Each chamber of an acid pump has a suction and a discharge check valve. One case design must serve both, with its poppet and spring turned round. 2,400 a year.

Datum: floor of the socket in the pump head, z outward.

- Socket: M32 x 1.5 thread from z 2.5 to 16, core 30.5 mm; 16 mm passage in the floor. The joint must seal there.
- Poppet: 50 mm long overall, 24.6 mm skirt, 45° cone from 12 to 20 mm; lift 5 mm. For suction it closes on an 18 mm seat in the floor; for discharge it closes on the case.
- Spring: 21 mm outside, 16 mm inside, seated at the end opposite the closed seat.
- Room: the bellows' floor comes to z 72; its wall leaves 17.9 mm radius round the case.
- Flow: 22 L/min, with gas drawn from the top whatever angle the thread stops at.
- Strong acids at 100 °C, 0.5 MPa; no metal or rubber.

Acid and heat call for PTFE, turned from rod so that bore, seat and thread share one chucking.

The 25 mm bore guides the skirt with 0.4 mm play. It is 52 mm deep: the poppet's cone enters either seat by 3 mm, so 47 mm of it lies in the bore and 5 mm is left for lift. The far end has a 45° seat from 18 to 16 mm. The flat ring round it carries the spring when the case is used for suction.

A plain 30 mm nose presses on the socket floor and seals without a ring. The thread behind it engages for 9 mm.

The case is 67 mm long, which leaves 5 mm to the bellows. Its end is a 27 mm hexagon for a spanner, closed by a 3 mm wall. Each flat has a 7 mm port, so one always lies near the top. Together the six give 231 mm², more than the 201 mm² passage.

CAD program (FreeCAD, mm):

```python
"""Valve case. One case serves both valves. Each flat of its hexagon has a port, so that one always draws gas from the chamber's top."""

import math

import FreeCAD as App
import Part
from FreeCAD import Vector

PASSAGE_D, SEAT_D = 16, 18
CASE_D = 32
CASE_BORE = 25
CASE_DEPTH, CASE_L, CASE_END_T, CASE_FLATS, CASE_HEX_L = 52, 67, 3, 27, 13
CASE_PORT_D, CASE_PORT_Z = 7, 60
CASE_NOSE_D = 30
CASE_NOSE_L = 7
CASE_OUTSIDE = [(CASE_NOSE_D, 0), (CASE_NOSE_D, CASE_NOSE_L), (CASE_D, CASE_NOSE_L + 1), (CASE_D, CASE_L)]
CASE_INSIDE = [(CASE_BORE, 0), (CASE_BORE, CASE_DEPTH), (SEAT_D, CASE_DEPTH), (PASSAGE_D, CASE_DEPTH + 1)]


def turned(outline):
    """Revolves a closed outline of (diameter, z) about z."""
    points = [Vector(d / 2, 0, z) for d, z in outline]
    section = Part.Face(Part.makePolygon(points + points[:1]))
    return section.revolve(Vector(0, 0, 0), Vector(0, 0, 1), 360)


def radial_holes(d, count, radius, z, depth):
    """Evenly spaced holes from that radius toward the axis."""
    holes = []
    for i in range(count):
        angle = 2 * math.pi * i / count
        outward = Vector(math.cos(angle), math.sin(angle), 0)
        start = outward * (radius - depth) + Vector(0, 0, z)
        holes.append(Part.makeCylinder(d / 2, depth + 1, start, outward))
    return holes


case = turned([(0, 0), *CASE_OUTSIDE, (0, CASE_L)])

hex_z = CASE_L - CASE_HEX_L
corner_r = CASE_FLATS / 2 / math.cos(math.radians(30))
corners = [
    Vector(corner_r * math.cos(math.radians(a)), corner_r * math.sin(math.radians(a)), hex_z)
    for a in range(30, 390, 60)
]
hexagon = Part.Face(Part.makePolygon(corners + corners[:1])).extrude(Vector(0, 0, CASE_HEX_L))
case = case.cut(Part.makeCylinder(CASE_D, CASE_HEX_L, Vector(0, 0, hex_z)).cut(hexagon))

case = case.cut(turned([(0, 0), *CASE_INSIDE, (PASSAGE_D, CASE_L - CASE_END_T), (0, CASE_L - CASE_END_T)]))
for hole in radial_holes(CASE_PORT_D, 6, CASE_FLATS / 2, CASE_PORT_Z, CASE_FLATS / 3):
    case = case.cut(hole)

result = case
Part.show(result)
```
